Please design the corner post of a garden shelter. It stands outdoors all year and carries 2.2 kN of snow load.

Heights are from the ground; sideways distances are from the post's two outer faces.

- Foot: a 3 mm plate with four upright tabs, 116 mm between facing tabs. Each has a screw hole on the post's centreline, 37 up.
- Top, at 2,055: a plate with 9 mm holes at (42, 42), (89, 89), (82.5, 35.5) and (35.5, 82.5).
- Each of the two inner faces: a brace, 5 mm thick there, with 9 mm holes 24 from the outer face, at 1,888, 1,928 and 1,968. A gale may pull one of these fixings with 3 kN.
- Each inner face also takes 3 mm screw hooks for cloth: one 12 from the outer face at 802, three 86 from it at 120, 720 and 1,340.

We need 20,000 a year.

Twenty-two things fasten to this post, so I want a material that takes a screw anywhere. Cedar does, and it stands weather with only oil. It is planed to 115 mm square, which leaves 0.5 mm a side in the foot, and cut 2,052 long to stand on the 3 mm plate.

The braces decide the rest. A 3 kN pull calls for a long thread, so I use 8 x 80 coach screws threaded right up to the head, in 5.6 mm pilots, 78 deep. Ordinary ones have only about 48 mm of thread, which would make it 63 N per mm. About 75 mm of screw in the wood brings the pull to 40 N per mm, to be tested. Both braces have their screws at the same heights. The pilots from one face stop 37 mm short of the far face, and those from the other run 24 mm from it, so 14 mm of wood stays between their ends.

The foot's screws get 3.2 mm pilots, 34 mm above the post's end, and the hooks 2 mm ones. All are drilled in a jig, so the customer drills nothing. The long edges are rounded to 3 mm.

The part in FreeCAD (millimetres):

```python
"""Post. The origin is on the ground, on the post's axis; the outer faces are those toward +X and -Y."""

import math

import FreeCAD as App
import Part
from FreeCAD import Vector

OUT = 1394  # outer faces of the posts
THICK = 5
PLATE = 3
NUT_HEAD = 0.6
SCREW_LENGTH = 32
PILOT = 3.2
LAG_PILOT = 5.6
LAG_DEPTH = 78
POST, POST_TOP, POST_EDGE = 115, 2055, 3
POST_MID = OUT - POST / 2
TAB_SCREW = 37
SADDLE_SCREWS = (-22, 45)
TOP_SCREWS = [(-25, -22), (22, 25)]
BEAM_OUT = OUT - 10
BEAM_Z = 2012
BRACE_FIX = 20
BRACE_SCREWS = (44, 84, 124)
TRACK_OUT = 1328
GROOVE_AT = 20
EYE = 8
WAIST_Z = 800
TIE_EYE = 34
POST_HOOK = 3
POST_HOOK_L = 20
POST_HOOK_PILOT = 2
POST_HOOK_Z = (120, 720, 1340)

SADDLE_FIX = [(-y * math.sin(math.radians(45)), y * math.cos(math.radians(45))) for y in SADDLE_SCREWS]
BRACE_OUT = BEAM_OUT + NUT_HEAD + THICK
NET_OUT, CURTAIN_OUT = TRACK_OUT - GROOVE_AT, TRACK_OUT + GROOVE_AT
BRACE_SEATS = [(BRACE_OUT - BRACE_FIX, BEAM_Z - z) for z in BRACE_SCREWS]
HOOK_SEATS = [(CURTAIN_OUT + TIE_EYE, WAIST_Z + (EYE - POST_HOOK) / 2), *[(NET_OUT, z) for z in POST_HOOK_Z]]

post = Part.makeBox(POST, POST, POST_TOP - PLATE, Vector(-POST / 2, -POST / 2, PLATE))
post = post.makeFillet(POST_EDGE, [e for e in post.Edges if e.Length > POST + 1])

tab_hole = Part.makeCylinder(PILOT / 2, SCREW_LENGTH + 2, Vector(0, POST / 2, TAB_SCREW), Vector(0, -1, 0))
holes = [tab_hole.rotated(Vector(0, 0, 0), Vector(0, 0, 1), a) for a in range(0, 360, 90)]

# the two inner faces, each with its normal pointing into the post
for seats, diameter, depth in (
    (HOOK_SEATS, POST_HOOK_PILOT, POST_HOOK_L + 2),
    (BRACE_SEATS, LAG_PILOT, LAG_DEPTH),
):
    for out, z in seats:
        at = out - POST_MID
        holes.append(Part.makeCylinder(diameter / 2, depth, Vector(-POST / 2, -at, z), Vector(1, 0, 0)))
        holes.append(Part.makeCylinder(diameter / 2, depth, Vector(at, POST / 2, z), Vector(0, -1, 0)))

for x, y in SADDLE_FIX + TOP_SCREWS:
    holes.append(Part.makeCylinder(LAG_PILOT / 2, LAG_DEPTH, Vector(x, y, POST_TOP), Vector(0, 0, -1)))

result = post.cut(holes)
Part.show(result)
```
